- Seven buttons on a robot's base release its brakes: an enabling button, and one for each of the six axes. Pressed by accident, they could let an arm fall. This part must let a finger in and keep knees, tools and hoses out.
- Buttons: caps in 12 mm holes, in one row at 22 mm pitch, standing 4 mm above a flat steel plate 3 mm thick. Each has a 16 mm collar that lies on the plate.
- Fixing: M4 threads in that plate, on the row's line, 18 mm beyond the first and the last button.
- Knocks from boots and crates are normal; so is foundry dust.
- Needed: 400 a year.

A thick bar with a hole over each button is the simplest guard, and it has nothing to bend or snap off. It is 10 mm aluminium 6061-T6, so the buttons lie 6 mm below its face and a flat object laid across it cannot press them.

The holes are 18 mm, enough for a fingertip, and clear the caps' collars by 1 mm all round. At 22 mm pitch they leave webs of 4 mm, which is also why they are no larger. They go right through, so dust can be wiped out. A screwdriver or a thin hose can still get in end first. One alone frees no axis, as the enabling button must be held too, but the guard was to keep them out, and as drawn it does not. It must get a lid over the holes: 3 mm steel, 156 mm long to lie flat between the screw heads, with a catch that holds it shut, and hinged on the bar's lower edge so that it hangs open while both hands press.

The bar is 184 × 30 mm with 5 mm corners. That puts 6 mm of metal above and below the holes and 8 mm beyond each screw's centre. The laser cuts the outline and the seven large holes in one go. The two 4.5 mm screw holes are less than half as wide as the bar is thick, too narrow for a clean cut, so they are drilled. Paint finishes it.

The model, in build123d:

```python
"""Button guard.

Drawn where it sits on the robot: the origin is on the floor under the robot's first axis,
the row of buttons runs along y, and the face looks along +x, tipped 15 degrees down.
"""

import math
from typing import NamedTuple
from build123d import *

PITCH = {3: 0.5, 4: 0.7, 5: 0.8, 6: 1, 8: 1.25, 10: 1.5, 12: 1.75, 16: 2, 20: 2.5, 24: 3}  # ISO 261 coarse
CLEARANCE = {3: 3.4, 4: 4.5, 5: 5.5, 6: 6.6, 8: 9, 10: 11, 12: 13.5, 16: 17.5, 20: 22, 24: 25}  # ISO 273
COUNTERBORE = {4: 8, 5: 10, 6: 11, 8: 15, 10: 18, 12: 20, 16: 26, 20: 33, 24: 50}
WAYS = {"+X": (1, 0, 0), "-X": (-1, 0, 0), "+Y": (0, 1, 0), "-Y": (0, -1, 0), "+Z": (0, 0, 1), "-Z": (0, 0, -1)}
CENTRE = ((0, 0),)
HANGING = (Align.CENTER, Align.CENTER, Align.MAX)
SMALLEST_CORE = 70  # smaller bores are cast solid


class Side(NamedTuple):
    """A face that looks along an axis. Spots on it are (y, z), (x, z) or (x, y), counted from its centre."""
    way: str
    at: float
    centre: tuple = (0, 0)
    lean: float = 0  # about y

    @property
    def normal(self):
        return Vector(WAYS[self.way]).rotate(Axis.Y, self.lean)

    def point(self, spot=(0, 0)):
        xyz = [self.centre[0] + spot[0], self.centre[1] + spot[1]]
        xyz.insert("XYZ".index(self.way[1]), self.at)
        return Vector(xyz).rotate(Axis.Y, self.lean)

    def plane(self, spot=(0, 0)):
        across = Vector(0, 1, 0) if self.way[1] == "X" else Vector(1, 0, 0).rotate(Axis.Y, self.lean)
        return Plane(self.point(spot), across, self.normal)

    def place(self, spot=(0, 0)):
        return self.plane(spot).location

    def out(self, by):
        return self._replace(at=self.at + by * (1 if self.way[0] == "+" else -1))

    def back(self, by=0):
        """The face on the other side of a wall of that thickness."""
        return self.out(-by)._replace(way=("-" if self.way[0] == "+" else "+") + self.way[1])

    def about(self, *centre):
        return self._replace(centre=centre)


class Holes(NamedTuple):
    """Drilled holes. tap: depth of thread; head: diameter and height of a counterbore above the side."""
    side: Side
    spots: tuple
    d: float
    depth: float
    tap: float = 0
    head: tuple = ()
    ream: bool = False
    through: bool = False
    fine_pitch: float = 0

    @property
    def pitch(self):
        return self.fine_pitch or PITCH[self.d]


class Bore(NamedTuple):
    """A milled seat. open: what is already free in its floor; lead: its lead-in chamfer; ground: a fit too large for the boring head."""
    side: Side
    d: float
    depth: float
    open: float = 0
    lead: float = 1
    through: bool = False
    ground: bool = False


class Bolts(NamedTuple):
    """A screwed joint: the heads bear on the side, sunk so far, and the thread starts grip below it."""
    side: Side
    spots: tuple
    size: int
    length: float
    grip: float
    sunk: float = 0
    wall: float = 0  # of the tapped piece, where the thread goes right through

    @property
    def clear(self):
        head = (COUNTERBORE[self.size], self.sunk) if self.sunk else ()
        return Holes(self.side, self.spots, CLEARANCE[self.size], self.grip, head=head, through=True)

    @property
    def tapped(self):
        face, pitch = self.side.out(-self.grip), PITCH[self.size]
        if self.wall:
            return Holes(face, self.spots, self.size, self.wall, tap=self.wall, through=True)
        tap = math.ceil(self.length - self.grip + 1.6 * pitch)
        return Holes(face, self.spots, self.size, tap + math.ceil(2 * pitch), tap=tap)


def grid(first, second):
    return tuple((u, v) for u in first for v in second)


def outline(side, corners, smooth=False):
    """A sketch on a side: a closed spline, or a polygon whose corners may carry a radius."""
    plane = side.plane()
    points = [plane.to_local_coords(side.point(c)) for c in corners]
    points = [Vector(p.X, p.Y) for p in points]
    with BuildSketch(plane) as sketch:
        with BuildLine():
            if smooth:
                add(Edge.make_spline(points, periodic=True, parameters=list(range(len(points) + 1))))
            else:
                Polyline(points, close=True)
        make_face()
        for point, corner in zip(points, corners):
            if len(corner) > 2:
                fillet(sketch.vertices().sort_by_distance(point)[0], corner[2])
    return sketch.sketch.face()


def slab(side, corners, depth, mode=Mode.ADD, smooth=False):
    extrude(outline(side, corners, smooth), depth, dir=-side.normal, mode=mode)


def oblong(u0, u1, v0, v1, radius=0):
    return tuple((u, v, radius) if radius else (u, v) for u, v in ((u0, v0), (u1, v0), (u1, v1), (u0, v1)))


def boss(side, d, depth, spots=CENTRE, mode=Mode.ADD, foot=None):
    """Round bosses from a side inward; foot: their diameter at that depth."""
    with Locations(*[side.place(spot) for spot in spots]):
        if foot is None:
            Cylinder(d / 2, depth, align=HANGING, mode=mode)
        else:
            Cone(foot / 2, d / 2, depth, align=HANGING, mode=mode)


def sink(side, d, depth, spots=CENTRE, foot=None):
    boss(side, d, depth, spots, Mode.SUBTRACT, foot)


def spin(corners, side=Side("+Z", 0), mode=Mode.ADD):
    """Revolves corners (radius, height above the side) about the side's normal."""
    plane = side.plane()
    revolve(side.place() * outline(Side("-Y", 0), corners), Axis(plane.origin, plane.z_dir), mode=mode)


def machine(features, stock=0):
    """Cuts seats and holes; with stock, only cores the large seats, as they are cast."""
    for f in features:
        if isinstance(f, Bore) and stock:
            if f.d >= SMALLEST_CORE and f.depth + stock > 0:
                sink(f.side.out(stock), f.d - 2 * stock, f.depth + 2 * stock * f.through)
        elif isinstance(f, Bore):
            mouth = [(f.d / 2, -f.lead), (f.d / 2 + f.lead, 0)] if f.lead else [(f.d / 2, 0)]
            spin([(0, 0), (0, -f.depth), (f.d / 2, -f.depth), *mouth], f.side, Mode.SUBTRACT)
        elif not stock:
            depth = f.depth + f.through
            corners = [(0, -depth), (f.d / 2, -depth), (f.d / 2, 0)]
            if f.tap and not f.through:
                core = (f.d - f.pitch) / 2
                corners[1:2] = [(core, -depth), (core, -f.tap), (f.d / 2, -f.tap)]
            corners += [(f.head[0] / 2, 0), (f.head[0] / 2, f.head[1]), (0, f.head[1])] if f.head else [(0, 0)]
            hole = Solid.revolve(outline(Side("-Y", 0), corners), 360, Axis.Z)
            add([f.side.place(spot) * hole for spot in f.spots], mode=Mode.SUBTRACT)


BOX_LEAN = 15
BOX_FACE = Side("+X", 631, (0, 332), BOX_LEAN)
PANEL_T = 3  # thickness of the steel plate that holds the buttons
BOARDS = {"Measurement board": ((-220, 0), 170, 100), "Brake release board": ((225, 0), 200, 50)}  # place, length, width
BUTTON_SPOTS = grid(range(-77, 56, 22), (0,))  # the enabling button, and one for each axis
BUTTON_GUARD_T, BUTTON_GUARD = 10, oblong(-103, 81, -15, 15, 5)
BUTTON_GUARD_FACE = BOX_FACE.out(PANEL_T + BUTTON_GUARD_T).about(BOARDS["Brake release board"][0][0], BOX_FACE.centre[1])
BUTTON_GUARD_BOLTS = Bolts(BUTTON_GUARD_FACE, grid((-95, 73), (0,)), 4, 14, BUTTON_GUARD_T, wall=PANEL_T)
BUTTON_GUARD_CUTS = (Holes(BUTTON_GUARD_FACE, BUTTON_SPOTS, 18, BUTTON_GUARD_T, through=True), BUTTON_GUARD_BOLTS.clear)  # a fingertip gets in, and nothing wider than the hole
side = BUTTON_GUARD_FACE
corners = BUTTON_GUARD
thickness = BUTTON_GUARD_T
cuts = BUTTON_GUARD_CUTS

with BuildPart() as piece:
    slab(side, corners, thickness)
    machine(cuts)

result = piece.part
```
